When a syringe needle is pulled out of a vial, the septum drags the vial up with as much as 10 N; this arm holds the vial down. It swings about a vertical M3 stud, which is the datum. With the arm forward, the needle passes 60.5 mm to the right and 7 mm behind it, followed by its 6.5 mm glass barrel. A needle guide round it, 6.6 mm across in front and 9.4 mm behind, comes down through the same place. So do a 2.6 mm wide bar, which runs from the guide to a 6 mm eye 10.5 mm to the right of the needle, and the barrel's holder, 9 mm wide, which begins 0.5 mm behind the needle's axis. The vial caps' tops lie 1 mm under the arm's underside, and a fixed plate lies 2.5 mm above that underside. A 3 mm pin, 18 mm from the pivot and 40° rearward of the rightward line, takes the return spring and runs in a slot of that plate, for 25° of swing. Expect solvent drips. Build rate: 4,000 a year.

The gap between caps and plate suits a flat arm, so it is cut from 2 mm stainless 304, which leaves 0.5 mm for a washer under the plate. Laser cutting gives the outline without a tool, and solvent doesn't harm the bare metal.

The arm is 10 mm wide. With 10 N at the needle and 57 mm to the edge of the pivot's washer, it sees 570/6.7 = 85 MPa, well under 304's yield of about 205 MPa.

The tip must hold the cap without touching the barrel. An 8 mm round notch, centred on the needle, leaves 0.75 mm round the glass and 0.7 mm round the guide's front. It is open to the rear, where the guide is wider. The left horn ends 1.2 mm in front of the barrel's holder, and the right one 1.2 mm in front of the guide's bar. An 8 mm wide lobe carries the pin. The pin's hole is reamed 0.02 mm under size for a press fit, and the pivot hole takes a clinched stud.

The part in FreeCAD (millimetres):

```python
"""Stripper arm. Its tip reaches round the front of the barrel, 1 over the rim of the vial's cap, and holds it down as the needle comes out."""

import math
import FreeCAD as App
import Part
from FreeCAD import Vector

PRESS = 0.02
NEEDLE_X, NEEDLE_Y = 26, 28
STRIPPER_AT = (-34.5, 21)
STRIPPER_T = 2
STRIPPER_PIN_R = 18
STRIPPER_PIN_ANGLE = 40
STRIPPER_LOBE = 8
STRIPPER_W, STRIPPER_NOTCH_D, STRIPPER_HORNS = 10, 8, ((-14, -0.7), (5.5, -2.5))  # the horns' outer corners, from the needle
GORGE_PIN_D = 3


def outline(points, radius):
    """Face in plan (x, y), every corner rounded."""
    points = [Vector(*p) for p in points]
    arcs = []
    for i, corner in enumerate(points):
        back = (points[i - 1] - corner).normalize()
        ahead = (points[(i + 1) % len(points)] - corner).normalize()
        half_angle = back.getAngle(ahead) / 2
        reach = radius / math.tan(half_angle)
        middle = (back + ahead).normalize() * (radius / math.sin(half_angle) - radius)
        arcs.append((corner + back * reach, corner + middle, corner + ahead * reach))
    edges = []
    for i, arc in enumerate(arcs):
        edges.append(Part.Arc(*arc).toShape())
        edges.append(Part.LineSegment(arc[2], arcs[(i + 1) % len(arcs)][0]).toShape())
    return Part.Face(Part.Wire(edges))


def polar(r, angle):
    return r * math.cos(math.radians(angle)), r * math.sin(math.radians(angle))


x, y, half = NEEDLE_X - STRIPPER_AT[0], NEEDLE_Y - STRIPPER_AT[1], STRIPPER_W / 2
(left, left_y), (right, right_y) = ((x + u, y + v) for u, v in STRIPPER_HORNS)
up = Vector(0, 0, STRIPPER_T)

arm = outline([(-half, -half), (right - half, -half), (right, 0), (right, right_y), (x, right_y), (x, left_y), (left, left_y), (left - half, half), (-half, half)], 0.8).extrude(up)

lobe_end, lobe_half = STRIPPER_PIN_R + STRIPPER_LOBE / 2, STRIPPER_LOBE / 2
lobe = outline([(0, -lobe_half), (lobe_end, -lobe_half), (lobe_end, lobe_half), (0, lobe_half)], lobe_half - 0.5).extrude(up)
lobe.rotate(Vector(0, 0, 0), Vector(0, 0, 1), STRIPPER_PIN_ANGLE)
arm = arm.fuse(lobe).removeSplitter()

notch = Part.makeCylinder(STRIPPER_NOTCH_D / 2, STRIPPER_T, Vector(x, y, 0))
pivot_hole = Part.makeCylinder(3 / 2, STRIPPER_T)
pin_hole = Part.makeCylinder((GORGE_PIN_D - PRESS) / 2, STRIPPER_T, Vector(*polar(STRIPPER_PIN_R, STRIPPER_PIN_ANGLE), 0))
arm = arm.cut(notch).cut(pivot_hole).cut(pin_hole)

result = arm
Part.show(result)
```
